- Turns the opening of a hinged lid into the forward push that cocks a spring-loaded blade carriage.
- Datum: the hinge axis, with the lid shut. The shaft is 3.96 mm in diameter.
- Lid: above the axis it has a slot 2.2 wide, from 5.3 up to a floor at 6.3, reaching 7 forward and past 6 rearward. The lid opens 60°.
- Carriage: its upright rear face stands 3.5 ahead of the axis, from 9 to 18.5 below it. It must move at least 14 forward, and a buffer brakes it from 14.6.
- Deck: lies 5 to 8 below the axis, with a slot 4 wide for the lever.
- Room along the shaft: 2.3.
- Load: 1.7 N from the carriage's spring. If the carriage jams, a 20 N pull on the lid gives 1,200 N·mm.
- 50,000 strokes, greased.
- 3,000 a year.

A flat plate does this job, so it is laser cut from 2 mm stainless 420, drilled for the shaft and hardened, because its nose rubs on every stroke.

The length follows from the travel. With 19.4 mm to the centre of a 2 mm nose radius, 60° gives 19.4 sin 60° + 2 - 3.5 = 15.3 mm, past the 14 needed and 0.7 into the buffer. At that angle the nose is 9.7 below the axis, still on the carriage's face.

The head widens to 11.5 mm and stands 6.2 above the axis, 0.9 into the lid's slot. Its flat top takes the torque against the slot's floor, so no pin or screw is needed. The 0.1 gap there costs about 1° of play each way.

The shank is 4 mm wide. In a jam it carries about 890 N·mm where it meets the head: 890/(2 x 4²/6) = 167 MPa, which is low for hardened 420.

The model, in OpenSCAD:

```openscad
// Cocking lever.

$fn = 96;

SHAFT_D = 4;
LID_UNDER = 5.3;
LEVER_T = 2;
LEVER_L = 19.4;
NOSE_R = 2;
KEY_H = 1;
KEY_L = 6;
KEY_PLAY = 0.1;
HEEL = 5.5;

top = LID_UNDER + KEY_H - KEY_PLAY;

neck_right = 4.5;  // depth of the neck corner on the heel side
neck_left = 5;     // depth of the neck corner on the key side
bend_r = 2;
corner_r = 0.5;
eps = 0.01;

// Distance from a corner to the start of its fillet,
// for an outline that turns from vertical by dx over dy
function setback(dx, dy) = bend_r * tan(atan2(dx, dy) / 2);

module arm() {
    translate([0, -LEVER_L]) circle(r = NOSE_R);
    translate([-NOSE_R, -LEVER_L]) square([2 * NOSE_R, LEVER_L]);
}

module head() {
    hull() {
        polygon([[-NOSE_R, -neck_left], [NOSE_R, -neck_right], [0, 0]]);
        translate([HEEL - bend_r, setback(HEEL - NOSE_R, neck_right)])
            circle(r = bend_r);
        translate([-KEY_L + bend_r, setback(KEY_L - NOSE_R, neck_left)])
            circle(r = bend_r);
        for (x = [-KEY_L + corner_r, HEEL - corner_r])
            translate([x, top - corner_r]) circle(r = corner_r);
    }
}

module lever() {
    difference() {
        linear_extrude(LEVER_T)
            // round the inner corners of the neck
            offset(r = -bend_r) offset(delta = bend_r)
                union() {
                    arm();
                    head();
                }
        translate([0, 0, -eps])
            cylinder(d = SHAFT_D + 0.05, h = LEVER_T + 2 * eps);
    }
}

lever();
```
